Background: an air cylinder drives a steel cam that closes a pair of cutting jaws. The cam must never turn about the cylinder's axis.

Distances run back from the cylinder's front plate, at rest.
- Bore: aluminium, oval, 21 mm wide and 27 high with full-round ends, burnished.
- The cam's base bears on the piston at 24.7 mm. It has a 20 mm flange and a tenon 10.08 × 12.08 mm, corners R2.54, 3.1 mm long.
- A return spring, 20 mm outside, lies round the cam and pushes back with 18 to 28 N.
- The rear stop is a flat face at 30.5 mm. Air enters through it by a 2.2 mm hole, 10.2 mm above the axis.
- Stroke 12.2 mm, with at least 1 mm in hand for wear. With the jaws removed, the piston must stop on the front plate.
- Air 0.5 MPa, up to 50 °C; O-ring of 1.5 mm cord.
- 3,000 a year.

Being oval like its bore, the piston cannot turn, so the cam needs no key. Acetal slides on the burnished aluminium without a separate bearing. It is 0.15 mm smaller than the bore across; warming by 30 K takes up 27 × (110 − 23) × 10⁻⁶ × 30 = 0.07 mm of that.

The body is 5.8 mm long, too short to guide itself. Two skirts, above and below the spring, run 11 mm forward and make it 16.8 mm. They reach the front plate after 13.7 mm, 1.5 mm past the stroke. Between them a 20.6 mm bore clears the spring.

A blind mortise of 10 × 12 mm takes the tenon with a light press. The seal groove squeezes the cord by 0.2 mm, or 13 %, to keep friction low. A recess 0.8 mm deep in the rear face spreads the air from its hole at rest.

It is milled from plate, as a moulded groove would have a parting line under the seal.

CAD program (CadQuery, mm):

```python
"""Piston.

z = 0 is the face that the cam bears on, 24.7 mm behind the front plate at rest; Z points to the rear stop and Y up.
"""

import cadquery as cq

STROKE, OVERTRAVEL = 12.2, 1.5  # the overtravel takes up flexing and worn edges
LEAD_IN = 0.3
BARREL_L = 38.5
BORE_W, BORE_H = 21, 27  # oval bore, broached and burnished to Ra 0.4
SPIGOT_L = 8
OVAL_CORD, OVAL_GROOVE_W = 1.5, 2
PISTON_SQUEEZE = 0.2
PISTON_GROOVE_DEEP = OVAL_CORD - PISTON_SQUEEZE
PISTON_L, PISTON_PLAY = 5.8, 0.15
PISTON_X = BARREL_L - SPIGOT_L - PISTON_L  # the face that the cam bears on
PISTON_GROOVE_Z = 2.9
SKIRT_L = PISTON_X - STROKE - OVERTRAVEL  # two skirts guide it; with no blades in, they stop it on the head plate
SKIRT_BORE, SKIRT_GAP = 20.6, 12
MORTISE_W, MORTISE_H, MORTISE_R, MORTISE_DEEP = 10, 12, 2.5, 3.3
RECESS_RIM, RECESS_DEEP = 2, 0.8
TENON_FILLET = 0.5


def oval(z, less=0):
    """The outline of the bore at height z, smaller by `less` across."""
    return cq.Workplane("XY", origin=(0, 0, z)).slot2D(BORE_H - less, BORE_W - less, 90)


piston = oval(-SKIRT_L, PISTON_PLAY).extrude(SKIRT_L + PISTON_L).faces("|Z").edges().chamfer(LEAD_IN)

# the spring lies between the skirts
spring_room = (
    cq.Workplane("XY")
    .circle(SKIRT_BORE / 2)
    .extrude(-SKIRT_L)
    .union(cq.Workplane("XY").rect(BORE_W, SKIRT_GAP).extrude(-SKIRT_L))
)
piston = piston.cut(spring_room)

groove_z = PISTON_GROOVE_Z - OVAL_GROOVE_W / 2
groove = oval(groove_z).extrude(OVAL_GROOVE_W).cut(oval(groove_z, 2 * PISTON_GROOVE_DEEP).extrude(OVAL_GROOVE_W))
piston = piston.cut(groove)

mortise = cq.Workplane("XY").rect(MORTISE_W, MORTISE_H).extrude(MORTISE_DEEP).edges("|Z").fillet(MORTISE_R)
piston = (
    piston.cut(mortise)
    .edges(cq.selectors.BoxSelector((-MORTISE_W / 2 - 1, -MORTISE_H / 2 - 1, -0.1), (MORTISE_W / 2 + 1, MORTISE_H / 2 + 1, 0.1)))
    .chamfer(TENON_FILLET)
)

# lets the air behind the whole piston at rest
piston = piston.cut(oval(PISTON_L, 2 * RECESS_RIM).extrude(-RECESS_DEEP))

result = piston
```
